- Holds a combat robot's outer side wall at its distance from an inner bulkhead, so a blow from the side doesn't fold the wall in.
- The faces are 77 mm apart: a 3 mm aluminium wall outside, an 8 mm aluminium plate inside.
- An M6 x 90 bolt runs through from outside, into a thread in the plate.
- A battery tray's upright wall stands 7 mm ahead of the bolt's axis; the tie should back it up when the battery surges rearward.
- Worst load: 2,600 N along the tie, if one takes the whole blow.
- It's fitted in a cramped bay, by hand, before the bolt goes in.
- Two on each side, so four a year.

A tube round the bolt does it: the bolt pulls, the tube pushes. I take aluminium, 12 mm outside and 7 mm inside, faced to 77 mm on the lathe. The length is what matters, because ties of unequal length would bow the wall when the bolts are tightened.

The section is 75 mm², so 2,600 N gives 35 MPa. At this length buckling is far off.

With a 6 mm radius the tube stands 1 mm behind the battery tray's wall, which meets it after a slight bend. The 7 mm bore leaves half a millimetre round the bolt, so the tube can be held roughly in place while the bolt finds it. The outer edges have 0.4 mm chamfers.

The model, in build123d:

```python
"""Wall tie."""

from build123d import *

HALF_W = 127
ANGLE_T = 3
SIDE_T = 3
POST_Y = HALF_W - ANGLE_T
INSIDE_Y = POST_Y - SIDE_T
BULKHEAD_Y = 36
BULKHEAD_T = 8
BULKHEAD_OUT = BULKHEAD_Y + BULKHEAD_T


def spin(profile):
    """A half section of (radius, z) corners, revolved about z."""
    with BuildSketch(Plane.XZ) as half:
        Polygon(*profile, align=None)
    revolve(half.sketch, Axis.Z)


outside = 12
bore = 7
length = INSIDE_Y - BULKHEAD_OUT

with BuildPart() as tube:
    spin([(bore / 2, 0), (outside / 2 - 0.4, 0), (outside / 2, 0.4), (outside / 2, length - 0.4), (outside / 2 - 0.4, length), (bore / 2, length)])

result = tube.part
```
